- Guides the water of a pool robot's pump upward round its impeller; 20,000 a year.
- Datum: the pump's vertical axis, and four flat seats under the robot's dome, on a 64 mm square, each with a 3.9 mm hole for a screw from below.
- The impeller is 66.4 mm across and turns between 4 and 21 mm above the seats. Keep 1.5 to 2 mm of running gap.
- The dome has a round collar from 11 to 17 mm above the seats, 74.4 mm in bore at its top and 74.6 mm at its foot.
- The outlet grille's underside lies 30.5 mm above the seats. Its two keys, 4 mm wide and 2 mm deep, stand 72.6 mm apart and must be kept from turning.
- About 16 m³/h of chlorinated water. The dome shades the outside, but sun falls into the bore through the open grille.

The running gap decides this part, so tube, mouth and fixing ears are one ABS moulding. No joint can then shift the bore. But ABS won't last where sun falls through the grille onto the upper bore: it turns brittle there. Before it is made, the material must be changed to ASA, which withstands sun, shrinks about as much and suits the same mould.

One core forms the whole bore and leaves downward, so the bore tapers from 70.2 mm at the foot to 69.4 mm at the top. Beside the impeller this leaves 1.6 to 1.8 mm. The lower edge is rounded by 3.2 mm, so that water enters without a sharp turn.

The wall is 2.2 mm, but 1.8 mm where the rounded mouth passes the corner between tube and plate. Outside, the tube clears the dome's collar by about 0.15 mm all round, which centres it. A 78 mm square plate, also 2.2 mm thick, lies against the four seats.

Two notches in the top edge, 4.2 mm wide and 2.2 mm deep, take the grille's keys with 0.1 mm at each side.

CAD program (FreeCAD, mm):

```python
"""Duct. Bell mouth and tube round the impeller. Z points up along the pump's axis, and the dome's four seats lie at z = 234."""

import math
import FreeCAD as App
import Part
from FreeCAD import Vector

WALL = 2.2
DRAFT = 1
SIDES = (-1, 1)
LARGE_HOLE = 3.9
GRILLE_R = 37.5
NECK_Z = 266.5
TURRET_POSTS = [(32 * i, 32 * j) for i in SIDES for j in SIDES]
DUCT_R = 35
DUCT_EAR_Z = 234


def lean(height, angle=DRAFT):
    return abs(height) * math.tan(math.radians(angle))


def block(length, width, root, tip, draft=DRAFT):
    """A drafted rib, pad or pocket from its root to its tip, where it is length by width."""
    rings = []
    for z, grow in sorted([(root, lean(tip - root, draft)), (tip, 0)]):
        x, y = length / 2 + grow, width / 2 + grow
        rings.append(Part.makePolygon([Vector(-x, -y, z), Vector(x, -y, z), Vector(x, y, z), Vector(-x, y, z), Vector(-x, -y, z)]))
    return Part.makeLoft(rings, True, True)


bottom = DUCT_EAR_Z - WALL
top = NECK_Z - 2

# Flange with rounded corners
side = 2 * TURRET_POSTS[-1][0] + 14
duct = Part.makeBox(side, side, WALL, Vector(-side / 2, -side / 2, bottom))
duct = duct.makeFillet(7, [e for e in duct.Edges if abs(e.CenterOfMass.z - (bottom + WALL / 2)) < 0.01])

# Tube and its bore
tube = Part.makeCone(DUCT_R + WALL + 0.1, DUCT_R + WALL - 0.3, top - DUCT_EAR_Z, Vector(0, 0, DUCT_EAR_Z))
bore = Part.makeCone(DUCT_R + 0.1, DUCT_R - 0.3, top - bottom, Vector(0, 0, bottom))
duct = duct.fuse(tube).cut(bore).removeSplitter()

# Bell mouth
mouth = [e for e in duct.Edges if isinstance(e.Curve, Part.Circle)
         and abs(e.Curve.Radius - (DUCT_R + 0.1)) < 0.01 and abs(e.Curve.Center.z - bottom) < 0.01]
duct = duct.makeFillet(3.2, mouth)

# Screw holes and the slot across the neck
for x, y in TURRET_POSTS:
    duct = duct.cut(Part.makeCylinder(LARGE_HOLE / 2, WALL + 2, Vector(x, y, bottom - 1)))
duct = duct.cut(block(4.2, 2 * GRILLE_R + 4, NECK_Z, NECK_Z - 4.2))

result = duct.removeSplitter()
Part.show(result)
```
